Please design the upper cover of a drone's electronics bay at the tail. A lower cover exists.

Datum: the seam plane on the centre line, x rearward, z up.

- Seam outline: x from -60 to 114, y ±134, rear edge running forward at 5° on each side of the centre line, to x = 105 at y = ±103, rear corners cut at 45° through (92, ±116), rounded 14 mm.
- Frame beam: top at z = 30, M4 threads at (-38, ±60).
- Lower cover's posts: top at z = 9, at (70, ±18), for 4.2 mm tapping screws.
- Frame corners leave through both sides, from x = -54 to -25, with cables behind them to x = 9, up to z = 33.7.
- Battery connector, 21 x 64 mm, stands up at x = -40. The battery's head comes down to z = 55 there, leaning 6° to the seam and rising rearward, onto an 8 mm foam ring that needs a third of squeeze. The ring reaches from x = -57 to -17 and to y = ±41; the head covers it back to x = -22.
- Two satellite antennas, 50 mm feet, at (10, ±92): M3 screws 28 mm apart, lead between. They stand parallel to the connector.

Sun, rain, hose. 10,000 a year.

The roof does two jobs, and both want the same angle. Leaning 6° to the seam, it lies parallel to the battery's head and carries the antennas upright. At the connector it is 50 mm above the seam, so the 8 mm foam ring is pressed to about 5.3 mm all round the connector. The connector comes through a 24 x 68 mm opening under that ring.

The ring seals only on flat roof, and that sets the opening and the front edge. With the 14 mm rounding of the other edges, the gap in front would be 7.3 mm at the opening's edge and pass 8 mm only 1.1 mm further on. An opening 30 mm long would reach as far back as the battery's head, so the foam there would have nothing under it. The opening is therefore centred on x = -40, and the flat roof runs on to the front wall between y = ±42, its edge rounded 1 mm there instead of 14 mm. That gives the foam almost 4 mm of flat in front and 6 mm behind.

I mould the hood in ASA, which keeps its colour and toughness in sunlight, with a 2 mm wall. Front and sides lean 4°, the rear faces 42° and the rear corner faces 35°, so it leaves the mould easily and its walls shed water. The roof stands level on the drone, though, and the screws' wells open upward and hold rain, so each needs a rubber plug over its screw. Notches in both sides let the frame's corners out.

Four screws sit in sunk wells. Two wells end on the frame beam and two on the lower cover's posts, so each screw clamps solid seats and doesn't pull the thin skin down. The antennas' holes stand square to the leaning roof. They are drilled in a jig, which keeps the mould simple. Each antenna's 50 mm foot needs flat roof to 25 mm from its centre all round, and that sets the rear corner faces. If they leaned 42° like the other rear faces, even a sharp edge would end 24 mm away. With the 14 mm rounding the foot would overhang the flat by 8 mm, with a gap of up to 2.6 mm under its rim. So the two rear corner faces lean 35°, and the flat reaches almost 27 mm toward those corners and just over 25 mm toward the sides.

The model, in CadQuery:

```python
"""Tail hood."""

import math
import cadquery as cq

BEAM_H = 60
CROSS_X = -38
REAR_CANT = 6
SHELL = 2  # wall of the covers
RIB_R = 1
SEAT_R = 0.7
TAIL_RIM = [(180, (-60, 0)), (90, (0, 134)), (45, (92, 116)), (5, (114, 0))]
TAIL_TOP, BROW = (0, 0, 54), 4
TAIL_HOOD = [(a, e, (*p, 0)) for (a, p), e in zip(TAIL_RIM, (BROW, BROW, 35, 42))] + [(180, 90 - REAR_CANT, TAIL_TOP), (0, -90, (0, 0, -40))]
COVER_BLEND, COVER_WELL_Y, COVER_BOSS, COVER_NOTCH = 14, 60, 9, (42, 108)
COVER_POSTS = (70, 18)
ANTENNA_AT = (10, 92)
ANTENNA_HALF = 14
SOCKET_W = 64
CLEAR = {3: 3.4, 4: 4.5, 4.2: 4.7}
SIDES = (1, -1)
LEAD_HOLE = 10
WELL_D = 9.5


def polar(radius, angle):
    return radius * math.cos(math.radians(angle)), radius * math.sin(math.radians(angle))


def normal(azimuth, elevation):
    level, up = polar(1, elevation)
    return cq.Vector(*polar(level, azimuth), up)


def faceted(facets, blend, inset=0):
    """A convex skin through its facets with all edges blended; with an inset, the room inside it."""
    core = cq.Workplane("XY").box(600, 600, 600)
    for azimuth, elevation, (x, y, z) in facets:
        for side in SIDES if azimuth % 180 else (1,):
            n = normal(side * azimuth, elevation)
            plane = cq.Plane(origin=cq.Vector(x, side * y, z) - n * blend, normal=n)
            core = core.cut(cq.Workplane(plane).rect(3000, 3000).extrude(1500))
    hollow = core.solids().val().shell([], blend - inset, kind="arc")
    outer = max(hollow.Shells(), key=lambda s: s.Area())
    return cq.Workplane(obj=cq.Solid.makeSolid(outer))


def cover_skin(inset=0):
    return faceted(TAIL_HOOD, COVER_BLEND, inset)


def cone(d, z0, z1, draft):
    """A round boss or bore, d across at z0, narrowing by the draft toward z1."""
    high = z1 - z0
    return cq.Solid.makeCone(d / 2, d / 2 - high * math.tan(math.radians(draft)), high, cq.Vector(0, 0, z0))


def wells(shell, spots, floor, top, skin, screw_d):
    """Sunk screw seats of a shell: each has its floor at that level and opens through the skin toward top."""
    places = cq.Workplane("XY").pushPoints(spots)
    boss = cone(WELL_D + 2 * SHELL, floor, top, -1)
    bore = cq.Workplane(obj=cone(WELL_D, floor + SHELL, top, -1)).faces("<Z").edges().fillet(SEAT_R).val()

    shell = shell.union(skin.intersect(places.eachpoint(lambda at: boss.moved(at))))

    # round the corners in which the bosses meet the skin
    reach = WELL_D / 2 + SHELL + 2
    first, second = [
        cq.selectors.BoxSelector((x - reach, y - reach, floor + 1), (x + reach, y + reach, top), boundingbox=True)
        for x, y in spots
    ]
    shell = shell.edges(first + second).fillet(RIB_R)

    screws = cq.Workplane("XY", origin=(0, 0, floor)).pushPoints(spots).circle(CLEAR[screw_d] / 2).extrude(SHELL)
    return shell.cut(places.eachpoint(lambda at: bore.moved(at))).cut(screws)


def seal_edge(inset=0):
    """Skin of the tail hood's front edge under the foam ring, where the flat roof runs on to a tight rounding; with an inset, the room inside it."""
    half = 43 - inset
    zone = (
        cq.Workplane("XY", origin=((CROSS_X - 80) / 2, 0, BEAM_H / 2))
        .rect(CROSS_X + 80, 2 * half)
        .extrude(60 - BEAM_H / 2, taper=3)
    )
    return faceted(TAIL_HOOD, RIB_R + inset, inset).intersect(zone).cut(cover_skin(inset + SHELL / 2))


# the skin above the seam
below = cq.Workplane("XY", origin=(0, 0, -100)).box(600, 600, 200)
hood = cover_skin().cut(cover_skin(SHELL)).cut(below)

# wells on the cross beam and at the seam
middle = cover_skin(SHELL / 2)
on_beam = [(CROSS_X, s * COVER_WELL_Y) for s in SIDES]
at_seam = [(COVER_POSTS[0], s * COVER_POSTS[1]) for s in SIDES]
hood = wells(hood, on_beam, BEAM_H / 2, 120, middle, 4)
hood = wells(hood, at_seam, COVER_BOSS, 120, middle, 4.2)

# notches for the frame beam, the frame's corners and the cables
notch_y0, notch_y1 = COVER_NOTCH[1] + 10, 160
for side in SIDES:
    notch = (
        cq.Workplane("XY", origin=((COVER_NOTCH[0] - 90) / 2, side * (notch_y0 + notch_y1) / 2, 0))
        .rect(COVER_NOTCH[0] + 90, notch_y1 - notch_y0)
        .extrude(34, taper=3)
    )
    hood = hood.cut(notch)

hood = hood.union(seal_edge()).cut(seal_edge(SHELL))

# leaves flat roof under the foam ring all round
socket = (
    cq.Workplane(cq.Plane(origin=(CROSS_X - 2, 0, 52), xDir=(1, 0, 0), normal=(0, 0, -1)))
    .placeSketch(cq.Sketch().rect(24, SOCKET_W + 4).vertices().fillet(3))
    .extrude(52 - 38, taper=1)
)
hood = hood.cut(socket)

# screw and lead holes of the satellite antennas, square to the roof
cant = math.radians(REAR_CANT)
roof = cq.Plane(
    origin=(ANTENNA_AT[0], 0, TAIL_TOP[2] + ANTENNA_AT[0] * math.tan(cant)),
    xDir=(math.cos(cant), 0, math.sin(cant)),
    normal=(-math.sin(cant), 0, math.cos(cant)),
)
seats = cq.Workplane(roof).workplane(offset=1)
antenna_screws = (
    seats.rarray(2 * ANTENNA_HALF, 2 * ANTENNA_AT[1], 2, 2).circle(CLEAR[3] / 2).extrude(-(1 + 2 * SHELL))
)
antenna_leads = (
    seats.pushPoints([(0, s * ANTENNA_AT[1]) for s in SIDES]).circle(LEAD_HOLE / 2).extrude(-(1 + 2 * SHELL))
)

result = hood.cut(antenna_screws).cut(antenna_leads)
```
